We need the piece that closes the top edge of a walking robot's side plate and gives the robot's shell something to screw into. Twenty a year.

Datum: the plate's top edge, at mid-length; y runs inward from the body's outer side.
- The plate fills y = 2 to 10 and has M4 threads at x = -60, 0 and 60, y = 6. The middle one also holds a fuse holder on one side of the robot.
- Sheet faces close the ends at x = ±68.
- Two shell posts, 10 mm thick and 50 mm high, stand on the piece at x = ±50, y = 8. Each has an M4 stud 8 mm long, pointing down.
- Under each stud the plate has a pocket 10 mm wide and 8 mm deep, open toward the inside and reaching out to y = 3.6.

Each post brings 5 N down and 7.5 N sideways, at its top. The shell comes off often, and nobody can reach underneath to hold a nut. Indoors, dry.

The studs need strong threads that stay put with no access from below. I use self-clinching M4 nuts, pressed into the underside through 5.4 mm holes at x = ±50.

That asks for a metal strip: 15 x 3 mm flat bar in 6063-T6, sawn 135.5 ± 0.3 mm long. The space between the faces is 136 mm: a bar of that full length leaves no play for the saw, and one cut slightly long won't go in. At 135.8 mm, the longest bar still has 0.2 mm to spare. The width puts the nut holes, at y = 8, close to the middle of the bar, with over 4 mm of metal on each side.

An 8 mm stud passes 3 mm of rail and 2 mm of nut. It ends 5 mm below the rail, inside the 8 mm pocket.

Three 4.5 mm holes match the plate's threads. The hole pattern is the same from both ends, so one drilling jig and one piece serve both sides of the robot. The bar lies on the plate's edge, except over the pockets. There a post's sideways force does most: 7.5 N x 50 mm = 375 N mm. If the 9.6 x 3 mm of metal beside a nut hole took all of it in bending, the stress would be 375 / 14.4 = 26 N/mm², against a yield strength of about 170. The bar is hardly stressed.

The part in CadQuery (millimetres):

```python
"""Top rail."""

import cadquery as cq

M4_CLEAR = 4.5
ANGLE_T = 2
TOWER_D, TOWER_W = 140, 100
SHEET_T = 2
RAIL_W, RAIL_T = 15, 3
TOP_SCREW_X = (-60, 0, 60)
SHELL_X, SHELL_Y = 50, 42  # the shell's mount: four free M4 threads on 100 x 84, in clinch nuts under the top rails
CLINCH_HOLE = 5.4
SIDE_T = 8  # faced to size
CORNER_X = TOWER_D / 2 - SHEET_T
RAIL_L = 2 * CORNER_X - 0.5  # sawn to 0.3 either way, and still goes in between the faces
EDGE_SCREW = ANGLE_T + SIDE_T / 2  # from the tower's side to the screws in the plates' edges
CLINCH_HOLES = [(side * SHELL_X, TOWER_W / 2 - SHELL_Y) for side in (-1, 1)]

rail = (
    cq.Workplane("XY")
    .box(RAIL_L, RAIL_W, RAIL_T, centered=(True, False, False))
    .faces(">Z")
    .workplane(origin=(0, 0, RAIL_T))
    .pushPoints([(x, EDGE_SCREW) for x in TOP_SCREW_X])
    .hole(M4_CLEAR)
    .faces(">Z")
    .workplane(origin=(0, 0, RAIL_T))
    .pushPoints(CLINCH_HOLES)
    .hole(CLINCH_HOLE)
)

result = rail
```
